- Job: one of two legs that hold up the bearing plate of a pinion drive. Any sway shows up as lost or tight tooth backlash, which is set to 0.3 mm.
- Below is a foot plate whose top face lies 335 mm above the floor. Above is the bearing plate, with its underside at 545 mm. Both joints are permanent.
- The leg and its joints must stay within a 170 × 90 mm patch under the bearing plate. The short side points at the pinion.
- Peak side load on the pair: 16.3 kN, along the short side.
- Made for 20 machines a year, 40 legs. Indoors.

Sway matters more than strength, so I want a closed section that nearly fills its patch. Hollow section of 160 × 80 × 6 mm leaves 5 mm all round for the weld.

The leg is held at both ends and takes half of the 16.3 kN. Over 210 mm it bends by 8,150 × 210³ / (12 × 210,000 × 2.8 × 10⁶) = 0.01 mm and shears by 8,150 × 210 / (80,000 × 960) = 0.02 mm, together a tenth of the backlash. Bending stress is about 12 MPa.

A solid block would add weight without any use, and an open channel would twist. The leg is S235, sawn square to 545 − 335 = 210 mm. It has no holes, because the plates above and below take all the screws.

CAD program (CadQuery, mm):

```python
"""Pedestal leg."""

import cadquery as cq

PAD_T = 40
BEAM_H = 220
BEAM_WALL = 6
DECK_T = 10
BASE_TOP = PAD_T + BEAM_H + DECK_T
BED_T = 40
BED_TOP = BASE_TOP + BED_T
PEDESTAL_TOP = 570
PEDESTAL_T = 25


def box_tube(length, w, h, wall):
    """Hollow section standing on z = 0; its corners have a radius of two walls."""
    outer = cq.Workplane("XY").rect(w, h).extrude(length).edges("|Z").fillet(2 * wall)
    inner = (
        cq.Workplane("XY")
        .rect(w - 2 * wall, h - 2 * wall)
        .extrude(length)
        .edges("|Z")
        .fillet(wall)
    )
    return outer.cut(inner)


result = box_tube(PEDESTAL_TOP - BED_TOP - 2 * PEDESTAL_T, w=160, h=80, wall=BEAM_WALL)
```
